This arm turns a servo's rotation into the stroke of a drone's payload release and must not slip at the servo's stall torque of 2.26 N·m. Taking its own underside at the shaft as the datum, it fits a 25-tooth spline, 5.94 mm over the teeth and 5.1 mm at the root, that ends 3.2 mm above the datum and has an M3 thread in its centre; 21 mm from the axis, a 6 mm spacer with an M3 screw from below meets it 0.8 mm above the datum. Users should see from a distance which way it points. The shop makes 1,500 a year, and its finest end mill is 1.2 mm.

Slip and backlash at the spline are the main risk, so the hub both fits the teeth and clamps them. A 14 mm hub has a broached socket 3.2 mm deep with 0.02 mm of radial play. An undercut at its floor gives the broach somewhere to end and breaks off the chips.

A slit 1.2 mm wide, the finest the shop can mill, runs from the axis past the hub into the arm, and an M2 screw across it closes the hub on the shaft. A counterbored M3 screw holds the horn down.

The arm is 7.6 × 3.5 mm. At stall the pivot sees 2.26 / 0.021 = 108 N across the arm. Beside the slit, up to 12.5 mm away, its two 3.2 mm halves see 108 × 12.5 / 33.5 = 40 MPa plus some bending of their own, against about 275 MPa at yield. A boss 1.7 mm high reaches down to the spacer and makes the M3 thread 5.2 mm long.

It is milled from 6061-T6, which anodises to a clear red that shows its position.

The part in CadQuery (millimetres):

```python
"""Horn. The arm points along X; the hub's underside lies on Z = 0."""

import math
import cadquery as cq

EDGE = 0.3
HORN_R = 21
HORN_H = 6
HUB_D = 14
ARM_W = 7.6
ARM_T = 3.5
ARM_FLARE = 6
HORN_BOSS_D, HORN_BOSS_H, HORN_BOSS_BLEND, HORN_THREAD = 5.8, 1.7, 0.75, 3
HORN_CBORE_D, HORN_CBORE_H, HORN_HOLE = 6.2, 1.6, 3.2
SOCKET_H, SOCKET_PILOT, SOCKET_PLAY, SOCKET_LEAD_IN = 3.2, 5.2, 0.02, 0.4  # takes the standard 25-tooth servo spline
RUN_OUT_D, RUN_OUT_W = 6.2, 0.8  # an undercut at the socket's floor, where the broach ends and its chips break off
SLIT_W, SLIT_END = 1.2, 11.5  # as wide as the finest end mill
CLAMP_X, CLAMP_H, CLAMP_SEAT, CLAMP_CBORE, CLAMP_HOLE, CLAMP_THREAD = 4.9, 1.7, 2.9, 4.1, 2.2, 2
SPLINE_TEETH, SPLINE_D, SPLINE_ROOT_D = 25, 5.94, 5.1  # standard 25-tooth servo spline


def level(z):
    return cq.Workplane("XY", origin=(0, 0, z))


def polar(r, degrees):
    return r * math.cos(math.radians(degrees)), r * math.sin(math.radians(degrees))


def spline_points(play=0):
    """The corners of the spline's outline, with a tooth on X. Crest and root each take a fifth of the pitch."""
    root, tip = SPLINE_ROOT_D / 2 + play, SPLINE_D / 2 + play
    tooth = ((root, -0.4), (tip, -0.1), (tip, 0.1), (root, 0.4))
    return [polar(r, (k + share) * 360 / SPLINE_TEETH) for k in range(SPLINE_TEETH) for r, share in tooth]


under = HORN_H - ARM_T
flare_x = math.sqrt((HUB_D / 2) ** 2 - (ARM_W / 2) ** 2)  # where the arm's sides meet the hub

horn = (
    level(under).circle(HUB_D / 2).extrude(ARM_T)
    .union(level(under).center(HORN_R / 2, 0).slot2D(HORN_R + ARM_W, ARM_W).extrude(ARM_T))
    .edges("|Z")
    .edges(cq.selectors.BoxSelector((flare_x - 0.1, -ARM_W, 0), (flare_x + 0.1, ARM_W, HORN_H)))
    .fillet(ARM_FLARE)
    .faces(">Z").edges().chamfer(EDGE)
    .union(level(0).circle(HUB_D / 2).extrude(under))
    .union(level(under).center(HORN_R, 0).circle(HORN_BOSS_D / 2).extrude(-HORN_BOSS_H))
    .edges(cq.selectors.NearestToPointSelector((HORN_R, 0, under)))
    .fillet(HORN_BOSS_BLEND)
    .faces(">Z").workplane(origin=(HORN_R, 0, HORN_H)).hole(HORN_THREAD)
)

lead_in = SOCKET_PILOT / 2 + SOCKET_LEAD_IN
horn = (
    horn
    .cut(level(0).polyline(spline_points(SOCKET_PLAY)).close().extrude(SOCKET_H))
    .cut(level(0).circle(SOCKET_PILOT / 2).extrude(SOCKET_H))
    .cut(cq.Workplane(obj=cq.Solid.makeCone(lead_in, 0, lead_in)))
    .cut(level(SOCKET_H).circle(RUN_OUT_D / 2).extrude(-RUN_OUT_W))
    .faces(">Z").workplane(origin=(0, 0, HORN_H)).cboreHole(HORN_HOLE, HORN_CBORE_D, HORN_CBORE_H)
    .cut(level(0).center(SLIT_END / 2, 0).slot2D(SLIT_END + SLIT_W, SLIT_W).extrude(HORN_H))
)

for d, start, length in ((CLAMP_CBORE, CLAMP_SEAT, HUB_D), (CLAMP_HOLE, 0, CLAMP_SEAT), (CLAMP_THREAD, 0, -HUB_D)):
    horn = horn.cut(
        cq.Workplane("XZ").workplane(offset=start).center(CLAMP_X, CLAMP_H).circle(d / 2).extrude(length)
    )

result = horn
```
